At each end of a press brake's back gauge, a block joins the ball screw, the linear guide and the post that carries the gauge beam. Sizes are from the screw's axis, outward being toward the frame. The ball nut has a 40 mm body and four M6 screws on a 51 mm circle. Two guide carriages, each 84 mm long, lie 74 mm outward and 45 mm either side of the middle; their tops are 6 mm above the axis, with M6 threads in a 35 × 35 mm pattern. The post has an M20 stud, 46 mm inward. Rubber stops 26 mm in diameter, 54 mm inward, meet the block between 34 and 14 mm below the axis. A shelf lies 34 mm below the axis. A sheet roof 52 mm above the axis ends 22 mm inward, so the post passes beside it. The nut pushes 1,500 N. We need 300 a year, for left and right ends.

One solid block keeps nut, guide and post in line without joints that could slip. It is milled from C45 and blackened; 300 a year justify no casting or die.

The main body is 60 mm long and reaches from 30 mm below the axis to 50 mm above, which leaves 4 mm over the shelf and 2 mm under the roof. It extends 66 mm inward, so the post's thread has metal all round and the end faces meet the rubber stops squarely.

On the outer side a wing 24 mm thick rests on the carriages. It widens to 140 mm there, enough for all eight screws, whose outer rows are 125 mm apart. At the body it is only 60 mm wide, with 10.5 mm radii in the corners for the cutter.

The nut's bore goes right through, and both end faces have its four M6 threads. Turned half round, the same block therefore serves the other end of the gauge.

CAD program (CadQuery, mm):

```python
"""Gauge saddle."""

import math
import cadquery as cq

SIDES = (-1, 1)  # left, right
PITCH = {2.5: 0.45, 3: 0.5, 4: 0.7, 5: 0.8, 6: 1, 8: 1.25, 10: 1.5, 12: 1.75, 16: 2, 20: 2.5, 24: 3, 30: 3.5}
CLEAR = {3: 3.4, 4: 4.5, 5: 5.5, 6: 6.6, 8: 9, 10: 11, 12: 13.5, 16: 17.5, 24: 26, 30: 32}


def polar(radius, degrees):
    return radius * math.cos(math.radians(degrees)), radius * math.sin(math.radians(degrees))


def bolt_circle(d, count, start=0):
    return [polar(d / 2, start + k * 360 / count) for k in range(count)]


RAIL_H = 40  # height from the rail's underside to the carriage's top
RAIL_BX = 35  # carriage holes' pitch along the rail
RAIL_BY = 35  # carriage holes' pitch across
FIXED_END_AXIS = 34  # foot to axis
KEYWAY_R = 10.5
SCREW_X = 1146
RAIL_X = 1220
SADDLE_L = 60
SADDLE_IN = -66
SADDLE_TOP = 50
SADDLE_WING = 30
CARRIAGE_Y = (-45, 45)
SADDLE_WING_L = 140
GAUGE_POST_X = 1100
CARRIAGE_SCREWS = [(RAIL_X - SCREW_X + u * RAIL_BY / 2, y + v * RAIL_BX / 2) for y in CARRIAGE_Y for u in SIDES for v in SIDES]
BALL_NUT_D = 40
BALL_NUT_SCREWS = bolt_circle(51, 4, 45)
POST_STUD = (20, 25)


def tapped(body, plane, points, m, depth):
    """Blind tapped holes; the core drill goes three pitches further."""
    body = body.copyWorkplane(plane).pushPoints(points).hole(m, depth)
    return body.copyWorkplane(plane).pushPoints(points).hole(m - PITCH[m], depth + 3 * PITCH[m])


pad, tip = RAIL_H - FIXED_END_AXIS, RAIL_X - SCREW_X + 26

block = (
    cq.Workplane("XZ")
    .polyline([(SADDLE_IN, -30), (38, -30), (38, pad), (tip, pad), (tip, SADDLE_WING), (38, SADDLE_WING), (38, SADDLE_TOP), (SADDLE_IN, SADDLE_TOP)])
    .close()
    .extrude(SADDLE_L / 2, both=True)
)

half = [(30, SADDLE_L / 2), (tip - 50, SADDLE_L / 2), (tip - 50, SADDLE_WING_L / 2), (tip, SADDLE_WING_L / 2)]
wing = (
    cq.Workplane("XY", origin=(0, 0, pad))
    .polyline(half + [(x, -y) for x, y in half[::-1]])
    .close()
    .extrude(SADDLE_WING - pad)
    .edges(cq.selectors.BoxSelector((tip - 51, -SADDLE_L / 2 - 1, pad), (tip - 49, SADDLE_L / 2 + 1, SADDLE_WING)))
    .fillet(KEYWAY_R)
)

front = cq.Workplane("XZ", origin=(0, -SADDLE_L / 2, 0))
back = cq.Workplane("ZX", origin=(0, SADDLE_L / 2, 0))
wing_top = cq.Workplane("XY", origin=(0, 0, SADDLE_WING))
top = cq.Workplane("XY", origin=(0, 0, SADDLE_TOP))

saddle = block.union(wing)
saddle = saddle.copyWorkplane(front).pushPoints([(0, 0)]).hole(BALL_NUT_D, SADDLE_L)
for side in (front, back):
    saddle = tapped(saddle, side, BALL_NUT_SCREWS, 6, 16)
saddle = saddle.copyWorkplane(wing_top).pushPoints(CARRIAGE_SCREWS).hole(CLEAR[6], SADDLE_WING)
saddle = tapped(saddle, top, [(GAUGE_POST_X - SCREW_X, 0)], POST_STUD[0], POST_STUD[1] + 5)

result = saddle
```
